Both ends of an open toothed belt meet under a carriage and must be gripped there. This piece holds the teeth; a channel-shaped jaw surrounds it. Three per machine, 900 a year.

Datum: carriage face, midway between the belt's two runs; x along the belt from where its ends meet, y across, z up, in mm.

- Belt: 3 mm pitch, round teeth of 0.9 radius centred at y 8.9, land at y 9.17, back at y 10.4 before it is squeezed, z −3.5 to −18.5.
- Pull: up to 314 N on one end, preload included.
- Channel: roof at z −3, back wall leaning 15° from y 2.67 at the roof to y −1.35 at z −18. The far wall, at y 10.2, backs the belt.
- Two M3 x 10 screws come through the 3 mm roof at x ±9, y 5.4, and must produce the grip.
- A sensor flag begins at x 19.

The leaning wall asks for a wedge: as the screws draw it up, each millimetre moves it 0.27 mm toward the belt. Its back therefore leans 15° too, and it is 6.5 mm thick at the top and 10.5 at the bottom. Fully home, it meets the roof and leaves 10.2 − 9.17 = 1.03 mm for the belt, which is 10.4 − 9.17 = 1.23 mm thick behind its teeth: a squeeze of 0.2 mm.

Twelve grooves at 3 mm pitch give six teeth to each belt end, so a tooth carries 314 / 6 = 52 N on average, less what friction takes. That makes the jaw 36 mm long and leaves 1 mm to the flag. Each groove has a 1.0 mm radius for the 0.9 mm tooth.

I mill it from 6061-T6 flat bar. The grooves run straight through the 15 mm height, so one cutter pass makes each, and the back is faced on an angle plate. The M3 threads are 8 deep for 7 mm of screw, and lie midway between two grooves, where the wall is thickest.

The part in build123d (millimetres):

```python
"""Toothed jaw."""

import math
from functools import cache
from build123d import *

TOOTH_PITCH = 3
LAND_R = 9.17
TIP_R = 8
TOOTH_R = 0.9
GROOVE_R = 1
JAW_H = 18
GRIP_TEETH = 6
WEDGE_H = 15
WEDGE_TOP = 6.5
WEDGE_SLOPE = 15
WEDGE_SCREWS = (9, 5.4)
UP, DOWN, RIGHT, LEFT, BACK, FRONT = (Vector(*v) for v in ((0, 0, 1), (0, 0, -1), (1, 0, 0), (-1, 0, 0), (0, 1, 0), (0, -1, 0)))
ORIGIN = (0, 0, 0)
CUT = Mode.SUBTRACT
PITCH = {3: 0.5, 4: 0.7, 5: 0.8, 6: 1, 8: 1.25}
POINT = 0.5 / math.tan(math.radians(59))  # a twist drill's point, in diameters


def at(point, way=UP):
    """A place whose z points that way."""
    way = Vector(way)
    return Location(Plane(Vector(*point), x_dir=BACK if abs(way.X) > 0.99 else RIGHT - way * way.X, z_dir=way))


def grid(along, across, z=0, centre=(0, 0)):
    """The corners of a rectangle of holes."""
    return [(centre[0] + x, centre[1] + y, z) for x in sorted({-along / 2, along / 2}) for y in sorted({-across / 2, across / 2})]


def turned(profile, points=(ORIGIN,), way=UP, mode=Mode.ADD):
    """Revolves a profile of (radius, height) about each point."""
    with BuildSketch(Plane.XZ) as half:
        Polygon(*profile, align=None)
    with Locations(*[at(p, way) for p in points]):
        add(revolve(half.sketch, Axis.Z, mode=Mode.PRIVATE), mode=mode)


def tap(points, way, m, depth):
    """A blind thread; its core hole runs three pitches further."""
    core, deep = m - PITCH[m], depth + 3 * PITCH[m]
    turned([(0, 0), (m / 2, 0), (m / 2, depth), (core / 2, depth), (core / 2, deep), (0, deep + POINT * core)], points, way, CUT)


JAW_L = 2 * GRIP_TEETH * TOOTH_PITCH
JAW_GROOVES = [(k + 0.5) * TOOTH_PITCH for k in range(-GRIP_TEETH, GRIP_TEETH)]
TOOTH_MID, JAW_ROOF = TIP_R + TOOTH_R, WEDGE_H - JAW_H
WEDGE_BACK = [(LAND_R - WEDGE_TOP, JAW_ROOF), (LAND_R - WEDGE_TOP - WEDGE_H * math.tan(math.radians(WEDGE_SLOPE)), -JAW_H)]


def wedge_screws(z=0):
    return grid(2 * WEDGE_SCREWS[0], 0, z, (0, WEDGE_SCREWS[1]))


@cache
def make_toothed_jaw():
    """A wedge: two screws draw it up into the back jaw, where it squeezes both ends of the belt."""
    with BuildPart() as jaw:
        with BuildSketch(Plane.YZ):
            Polygon(*WEDGE_BACK, (LAND_R, -JAW_H), (LAND_R, JAW_ROOF), align=None)
        extrude(amount=JAW_L / 2, both=True)
        with BuildSketch(), Locations(*[(u, TOOTH_MID + GROOVE_R) for u in JAW_GROOVES]):
            SlotCenterToCenter(2 * GROOVE_R, 2 * GROOVE_R, 90)
        extrude(amount=-JAW_H, mode=CUT)
        tap(wedge_screws(JAW_ROOF), DOWN, 3, 8)
    return jaw.part


result = make_toothed_jaw()
```
